Two of these carry the lid of a pool robot and stop it when open. Take the hinge pin as origin, u to the rear and v up, lid shut, in mm.

- The pin is 3 thick and sits in two hull lugs, 11.6 apart inside, with 3.3 holes.
- The lid offers two bosses facing down at v −0.5, at u −31 and −53, for 2.9 mm screws from below.
- The lid opens 100 degrees. There, two ears on the hull await the arm. Seen in the arm's own frame, their faces then lie at u 1, from v −15.5 to −22. They leave a slot 4.2 wide between them.
- A push on the open lid puts 2 N m on each arm.
- Room: below v 6 ahead of u −12, falling from there to v 4 over the pin; above v −14 ahead of u −25. Behind the tail stands the hull's rear wall, its face sloping from u 2.4 at v −5 to u 4.5 at v −21.
- Pool water, no greasing. 60,000 a year.

The arm is hinge and stop in one. I mould it in acetal, which runs wet without grease and is tough enough for the stop.

A plate 3.4 mm thick runs from the screw seat to the pin and on into a tail, which passes the 4.2 mm slot. Wings on the tail, 11.2 mm across, meet the ears about 19 mm from the pin. There 2 N m becomes 107 N, spread over some 38 mm2, or 2.8 MPa. Ahead of the tail the plate is about 15 mm deep and carries the whole 2 N m, at some 15 MPa in bending.

The hub is 11.2 mm long, so it has 0.2 mm of play at each lug. Its bore of 2.95 mm grips the pin, which then turns in the lugs' wider holes.

The seat is 13.2 mm wide with cheeks along both sides, which make a stiff channel round the two screw heads.

The part in OpenSCAD (millimetres):

```openscad
// Hinge arm.

$fn = 96;

WALL = 2.5;
SMALL_CLEAR = 3.4;
HUB_HALF = 5.6;
EYE_R = 3.5;
ARM_T = 3.4;
// from the hinge: screws ahead of it, their seat, and the wings of the tail under it
ARM_SCREWS = [-31, -53];
ARM_SEAT = -0.5;
TAIL = [16, 21.5];
TAIL_FACE = 1;
PIN = 3;
PIN_CHAMFER = 0.3;
eps = 0.01;

near = ARM_SCREWS[0];
far = ARM_SCREWS[1];
pad = ARM_SEAT - WALL;
heel = [[3.2, -TAIL[0]], [4.3, -TAIL[1]]];
plate = [
    [0.8, -2], [0.8, -6], each heel, [-3.5, -TAIL[1], 2], [-9, -11, 4],
    [near + 4, -11], [near + 4, 5.2, 2], [-12, 5.2], [-4, 3], [0, 3]
];
cheek = [
    [near + 7, pad + 1], [far - 4, pad + 1], [far - 4, pad - 1.5],
    [near, -11, 6], [near + 7, -11]
];

function xy(p) = [p[0], p[1]];
function unit(v) = v / norm(v);

// The points of an arc of radius r, tangent to both sides of the corner p.
function arc(before, p, after, r) =
    let (
        a = unit(before - p),
        b = unit(after - p),
        half = acos(a * b) / 2,
        centre = p + unit(a + b) * r / sin(half),
        start = p + a * r / tan(half) - centre,
        from = atan2(start[1], start[0]),
        sweep = sign(cross(b, a)) * (180 - 2 * half),
        steps = ceil($fn * abs(sweep) / 360)
    )
    [for (i = [0 : steps]) centre + r * [cos(from + sweep * i / steps), sin(from + sweep * i / steps)]];

// A face through [u, v] or [u, v, corner radius].
module outline(points) {
    n = len(points);
    polygon([
        for (k = [0 : n - 1])
            let (p = points[k])
            each len(p) > 2
                ? arc(xy(points[(k + n - 1) % n]), xy(p), xy(points[(k + 1) % n]), p[2])
                : [p]
    ]);
}

module brick(x0, x1, y0, y1, z0, z1) {
    translate([min(x0, x1), min(y0, y1), min(z0, z1)])
        cube([abs(x1 - x0), abs(y1 - y0), abs(z1 - z0)]);
}

module eye() {
    rotate_extrude()
        polygon([
            [0, -HUB_HALF], [EYE_R - 0.1, -HUB_HALF], [EYE_R, 0],
            [EYE_R - 0.1, HUB_HALF], [0, HUB_HALF]
        ]);
}

// The bore for the pin, chamfered at both ends.
module pin_hole() {
    r = (PIN - 0.05) / 2;
    wide = r + PIN_CHAMFER + eps;
    rotate_extrude()
        polygon([
            [0, -HUB_HALF - eps], [wide, -HUB_HALF - eps],
            [r, -HUB_HALF + PIN_CHAMFER], [r, HUB_HALF - PIN_CHAMFER],
            [wide, HUB_HALF + eps], [0, HUB_HALF + eps]
        ]);
}

// About its pin: x is u, to the rear, y is v, up, and z runs along the pin.
// The wings of its tail meet the hull's ears 19 from the pin when the lid is open.
module hinge_arm() {
    difference() {
        union() {
            linear_extrude(ARM_T, center = true)
                outline(plate);

            // wings
            linear_extrude(2 * HUB_HALF, center = true)
                polygon([[TAIL_FACE, -TAIL[0]], each heel, [TAIL_FACE, -TAIL[1]]]);

            eye();

            // seat on the lid's bosses
            brick(near + 7, far - 5, pad, ARM_SEAT, -HUB_HALF - 1, HUB_HALF + 1);

            for (side = [0, 1])
                mirror([0, 0, side])
                    translate([0, 0, HUB_HALF - 1.4])
                        linear_extrude(2.4)
                            outline(cheek);
            brick(near + 4, near + 7, -11, pad + 1, -HUB_HALF, HUB_HALF);
        }

        for (u = ARM_SCREWS)
            translate([u, ARM_SEAT + 1, 0])
                rotate([90, 0, 0])
                    cylinder(d = SMALL_CLEAR, h = 4);

        pin_hole();
    }
}

hinge_arm();
```
